- This door closes the rear of a drone's battery box. Crews open it without tools at every battery change.
- Datum: centre of the box on the deck's upper face; X to the rear, Z up, mm.
- The box is 292 wide. Its roof is at Z = 160, and roof and walls end at X = 143.5.
- The 3 mm deck has two slots, 33 × 2, at X = 145.75, Y = ±44.
- The roof has M4 nuts at X = 135, Y = ±62.
- Three cable grommets with 25 mm flanges sit in the roof at X = 122, Y = −30, 0 and 30, in notches 20 wide that are open to the rear. The closed door keeps them there.
- Foam blocks at Y = ±44, Z = 30 and 114 pass on the packs' push: 108 N with the nose 35° up.
- The packs need air.
- 100 a year, used outdoors.

A flat door with one flange does the job, so it is laser-cut from 1.5 mm aluminium 5052, bent once and powder-coated. No tooling is needed.

Two tabs, 30 mm wide, drop into the deck's slots and reach 6 mm below its upper face, so the foot can't move rearward. The top flange is 22 mm deep and lies on the roof, where two thumb screws hold it. The lower edge stays 0.5 mm above the deck, so that the flange seats first.

Three notches of 13 mm radius in the flange's edge clear the grommets' flanges by 0.5 mm, and keep the grommets from sliding out of the roof to the rear. The door is 290 mm wide, 1 mm inside the box at each side.

Eight upright slots of 4 × 60 mm let air in. Across them 258 mm of sheet remains. The packs' push bends it with about 2.2 N m, which is 23 MPa.

The model, in build123d:

```python
"""Battery hatch. Drawn where it stands on the deck: two tabs reach through the deck, and the flange is screwed down on the box's roof."""

from build123d import *

M4_CLEAR = 4.5
BOX_H = 160
HATCH_U, HATCH_W, HATCH_T, HATCH_FLANGE, HATCH_PLAY = 145, 290, 1.5, 22, 0.5  # its inner face; the flange lies on the roof
HATCH_TAB, HATCH_TAB_V, HATCH_SCREW = (30, 6), 44, (135, 62)
HATCH_VENT, HATCH_VENT_V = (4, 60), (8, 20, 88, 104)
NOTCH_U, NOTCH_PITCH, GROMMET_KEEPER_D = 122, 30, 26  # each string's leads lift out of an open notch in the roof with their grommet, and clear the doorway
CUT = Mode.SUBTRACT


def near(sketch, *points):
    """The sketch's vertices that lie nearest to these points."""
    return [sketch.vertices().sort_by_distance((x, y, 0))[0] for x, y in points]


HATCH_SCREWS = [(HATCH_SCREW[0], s * HATCH_SCREW[1]) for s in (-1, 1)]
HATCH_VENTS = [s * v for v in HATCH_VENT_V for s in (-1, 1)]
NOTCHES = [(NOTCH_U, column * NOTCH_PITCH) for column in (-1, 0, 1)]


def folded(points, thickness, radius):
    """The section of a strip whose outer face follows these corners, anticlockwise and square, with bends of this inside radius."""
    ways = [(Vector(b) - Vector(a)).normalized() for a, b in zip(points, points[1:])]
    inward = [Vector(-w.Y, w.X) * thickness for w in ways]
    shifts = [inward[0], *(a + b for a, b in zip(inward, inward[1:])), inward[-1]]
    inner = [tuple(Vector(p) + s)[:2] for p, s in zip(points, shifts)]
    with BuildSketch() as strip:
        Polygon(*points, *reversed(inner), align=None)
        fillet(near(strip, *inner[1:-1]), radius)
        fillet(near(strip, *points[1:-1]), radius + thickness)
    return strip.sketch


outer, top = HATCH_U + HATCH_T, BOX_H + HATCH_T
section = folded([(outer, HATCH_PLAY), (outer, top), (outer - HATCH_FLANGE, top)], HATCH_T, HATCH_T)
with BuildPart() as hatch:
    with BuildSketch(Plane.XZ):
        add(section)
    extrude(amount=HATCH_W / 2, both=True)
    with BuildSketch(Plane.YZ.offset(HATCH_U)):
        with Locations((HATCH_TAB_V, 0), (-HATCH_TAB_V, 0)):
            RectangleRounded(HATCH_TAB[0], 2 * HATCH_TAB[1], HATCH_TAB[1] / 2)
    extrude(amount=HATCH_T)
    with BuildSketch(Plane.YZ.offset(HATCH_U)):
        with Locations(*[(v, BOX_H / 2) for v in HATCH_VENTS]):
            SlotOverall(HATCH_VENT[1], HATCH_VENT[0], rotation=90)
    extrude(amount=HATCH_T, mode=CUT)
    with BuildSketch(Plane.XY.offset(top)):
        for d, places in ((M4_CLEAR, HATCH_SCREWS), (GROMMET_KEEPER_D, NOTCHES)):
            with Locations(*places):
                Circle(d / 2)
    extrude(amount=-HATCH_T, mode=CUT)

result = hatch.part
```
